At the end of each arm of a six-rotor drone, a housing joins the motor to the arm and shelters its controller and lamp. Datum: motor axis and arm axis; x points outboard.

- Arm: 25 mm tube from inboard, ending at x −38. A 3.2 mm hole in its top at x −50 takes an M3 screw that keeps the motor level.
- Motor plate on top: 66.7 mm spigot, 7 mm deep, with a 70 mm shoulder at height 11.5. It has radial M3 threads at height 8, at 0°, 110° and 250° from outboard.
- Controller under that plate: 54 mm across, lowest point at height −6.5.
- Lamp: a 28 x 8 mm bar with round ends, through the floor at x 17, long side across.
- Leads enter from the tube through a bush for a 21 mm hole.
- Thrust 60 N upward; torque 1.4 N m.
- Outdoors in rain; water must not collect.
- 600 a year.

The pod has to grip a tube, locate a spigot and stay light, so I mill it from 6061 plate. Walls and floor are 1.6 mm. An inside floor radius of 8 mm follows the outside one of 10 mm.

The arm enters a 31 mm sleeve, 3 mm thick, and seats over 50 mm of its length. A 1.5 mm slit runs 30 mm in from the mouth. Ears on both sides, each with an M3 screw, close it evenly. Behind the slit the sleeve stays whole, and there the levelling screw has its thread and a small spot face.

A tapered neck leads the sleeve into the 70 mm body. It stands 16 mm above and below the arm axis, enough to cover the sleeve, while the rim drops to 11.5 mm for the motor plate.

The lamp slot is 0.4 mm larger than the bar. A 5 mm hole in the floor drains the pod.

The model, in build123d:

```python
"""Motor pod."""

import math
from build123d import *

clear = {2.5: 2.9, 3: 3.4, 4: 4.5}
arm_d = 25
clamp_play, slit, lead_in = 0.05, 1.5, 0.4
pod_d, pod_bottom, pod_rim, pod_top, pod_edge_r, pod_floor_r, pod_wall = 70, -16, 11.5, 16, 10, 8, 1.6
neck_x, neck_half, sleeve_d, sleeve_x, ear_length, ear_reach, ear_h, ear_screw_y, ear_fillet = -42, 17, 31, -88, 12, 24, 11, 20, 3.5
pod_stop_x, pod_way_d, pod_slit_x, pod_pin_x, pod_step_x, spot_d, spot_depth = -38, 21, -58, -50, -35.5, 6.5, 0.5
pod_screw_angles, pod_screw_z, drain_x, drain_d = (0, 110, 250), pod_rim - 3.5, -10, 5
lens_x = 17
lens_size = (8, 28)
lens_opening = (lens_size[1] + 0.4, lens_size[0] + 0.4)


def polar(r, angle, z=0.0):
    return Vector(r * math.cos(math.radians(angle)), r * math.sin(math.radians(angle)), z)


LOW = (Align.CENTER, Align.CENTER, Align.MIN)


def block(xs, ys, zs, mode=Mode.ADD):
    with Locations((sum(xs) / 2, sum(ys) / 2, sum(zs) / 2)):
        Box(abs(xs[1] - xs[0]), abs(ys[1] - ys[0]), abs(zs[1] - zs[0]), mode=mode)


def rod(d, start, way, length, mode=Mode.ADD):
    with Locations(Plane(start, z_dir=way)):
        Cylinder(d / 2, length, align=LOW, mode=mode)


def bore(d, start, way, depth):
    rod(d, start, way, depth, Mode.SUBTRACT)


def seat(d, start, way, depth, lead=lead_in):
    """A bore with a lead-in at its mouth."""
    bore(d, start, way, depth)
    with Locations(Plane(start, z_dir=way)):
        Cone(d / 2 + lead, d / 2, lead, align=LOW, mode=Mode.SUBTRACT)


def corners_near(sketch, points, within=1.0):
    return sketch.vertices().filter_by(lambda v: any(math.hypot(v.X - x, v.Y - y) < within for x, y in points))


DOWN, UP, OUT, IN = (0, 0, -1), (0, 0, 1), (1, 0, 0), (-1, 0, 0)


def pod_plan():
    """A circle drawn out into the neck."""
    corner = Vector(neck_x, neck_half)
    touch = polar(pod_d / 2, math.degrees(math.atan2(neck_half, neck_x) - math.acos(pod_d / 2 / corner.length)))
    with BuildSketch() as plan:
        with BuildLine():
            ThreePointArc((touch.X, -touch.Y), (pod_d / 2, 0), touch)
            Polyline(touch, corner, (neck_x, -neck_half), (touch.X, -touch.Y))
        make_face()
    return plan.sketch


def eared(d, span, thick, radius):
    """A sleeve's section with a pinch ear on each side."""
    with BuildSketch() as section:
        Circle(d / 2)
        Rectangle(span, thick)
        fillet(section.vertices().filter_by(lambda v: abs(abs(v.Y) - thick / 2) < 0.01 and abs(v.X) < d / 2), radius)
    return section.sketch


inner_r = pod_d / 2 - pod_wall
with BuildPart() as pod:
    extrude(Pos(0, 0, pod_bottom) * pod_plan(), pod_top - pod_bottom, dir=UP)
    fillet([e for e in pod.edges().group_by(Axis.Z)[0] if e.center().X > neck_x + 1], pod_edge_r)
    block((pod_step_x, pod_d), (-pod_d, pod_d), (pod_rim, pod_top), Mode.SUBTRACT)
    rod(sleeve_d, (neck_x, 0, 0), IN, neck_x - sleeve_x)
    extrude(Plane.YZ.offset(sleeve_x) * eared(sleeve_d, 2 * ear_reach, ear_h, ear_fillet), ear_length, dir=OUT)
    with BuildSketch(Plane.XZ) as room:
        Polygon((0, pod_bottom + pod_wall), (inner_r, pod_bottom + pod_wall), (inner_r, pod_rim), (0, pod_rim), align=None)
        fillet(corners_near(room, [(inner_r, pod_bottom + pod_wall)]), pod_floor_r)
    revolve(axis=Axis.Z, mode=Mode.SUBTRACT)
    seat(2 * inner_r, (0, 0, pod_rim), DOWN, 1)
    seat(arm_d + clamp_play, (sleeve_x, 0, 0), OUT, pod_stop_x - sleeve_x)
    bore(pod_way_d, (pod_stop_x, 0, 0), OUT, 10)
    block((sleeve_x, pod_slit_x), (-ear_reach, ear_reach), (-slit / 2, slit / 2), Mode.SUBTRACT)
    for s in (1, -1):
        bore(clear[3], (sleeve_x + ear_length / 2, s * ear_screw_y, 0), UP, pod_top)
        bore(3, (sleeve_x + ear_length / 2, s * ear_screw_y, 0), DOWN, pod_top)
    bore(3, (pod_pin_x, 0, 0), UP, pod_top)
    bore(spot_d, (pod_pin_x, 0, sleeve_d / 2 - spot_depth), UP, 2)
    for angle in pod_screw_angles:
        bore(clear[3], polar(inner_r - 1, angle, pod_screw_z), polar(1, angle), 5)
    with BuildSketch(Plane.XY.offset(pod_bottom)):
        with Locations((lens_x, 0)):
            SlotOverall(*lens_opening, rotation=90)
        with Locations((drain_x, 0)):
            Circle(drain_d / 2)
    extrude(amount=pod_wall, mode=Mode.SUBTRACT)

result = pod.part
```
